On top of a skimmer's level-control tube sits a cap in which an M8 x 1.25 threaded rod turns, moving a throttle up and down by 34 mm. The tube is 32 mm outside, and its mouth, the datum, is bored to 28.8 mm for 9 mm of depth; the travel ends where the rod's knob lands on the cap 10 mm above the datum, and where a 9 mm shoulder on the rod meets it 8 mm below. The rod must keep its setting against the hum of a pump, the cap must stay still while the rod turns yet pull out by hand for cleaning, all in seawater with no metal, and 1,000 are to be made a year.

The two stops fix the length at 18 mm: 10 mm above the tube and 8 mm inside it. The thread runs through all of it. The cap is turned from PVC rod and tapped.

The plug is 28.4 mm across, with a groove for a 25 x 2 mm O-ring. The groove's floor is 25.6 mm, so the ring is pressed to 1.6 mm, or 20%. That grips the tube but still lets go by hand. The 37 mm head rests on the tube's rim.

A second groove, inside the thread, holds a 7.5 x 1.5 mm O-ring that drags on the rod's crests and keeps the setting. The outer ring grips at about 3.6 times the radius and on a line 3.6 times as long, so the rod turns before the cap does.

CAD program (CadQuery, mm):

```python
"""Regulator cap."""

import cadquery as cq

EDGE = 1  # chamfer on the head
FIT = 0.4
CORD, THIN_CORD, SQUEEZE, GLAND = 2, 1.5, 0.2, 1.4  # O-rings' cords; as shares of a cord, how far it is pressed and the width of its groove
CAP_D, CAP_H, CAP_PLUG, CAP_BORE = 37, 10, 8, 28.8  # the tube's mouth is bored to size for the plug
CAP_RING_AT = 4.5
ROD_RING_AT = 6
ROD_D = 8


def gland(bore, z, cord):
    """The corners, upward, of an O-ring's groove in a spigot that fits the bore."""
    r, root, w = (bore - FIT) / 2, bore / 2 - cord * (1 - SQUEEZE), GLAND * cord / 2
    return [(r, z - w), (root, z - w), (root, z + w), (r, z + w)]


r, plug = CAP_D / 2, (CAP_BORE - FIT) / 2
cap = (
    cq.Workplane("XZ")
    .polyline([(ROD_D / 2, -CAP_PLUG), (plug - 0.5, -CAP_PLUG), (plug, 1 - CAP_PLUG), *gland(CAP_BORE, -CAP_RING_AT, CORD),
               (plug, 0), (r - EDGE, 0), (r, EDGE), (r, CAP_H - EDGE), (r - EDGE, CAP_H), (ROD_D / 2, CAP_H)])
    .close()
    .revolve(360, (0, 0, 0), (0, 1, 0))
)
rod_gland = cq.Workplane("XY", origin=(0, 0, ROD_RING_AT)).cylinder(
    GLAND * THIN_CORD, ROD_D / 2 + THIN_CORD * (1 - SQUEEZE)
)

result = cap.cut(rod_gland)
```
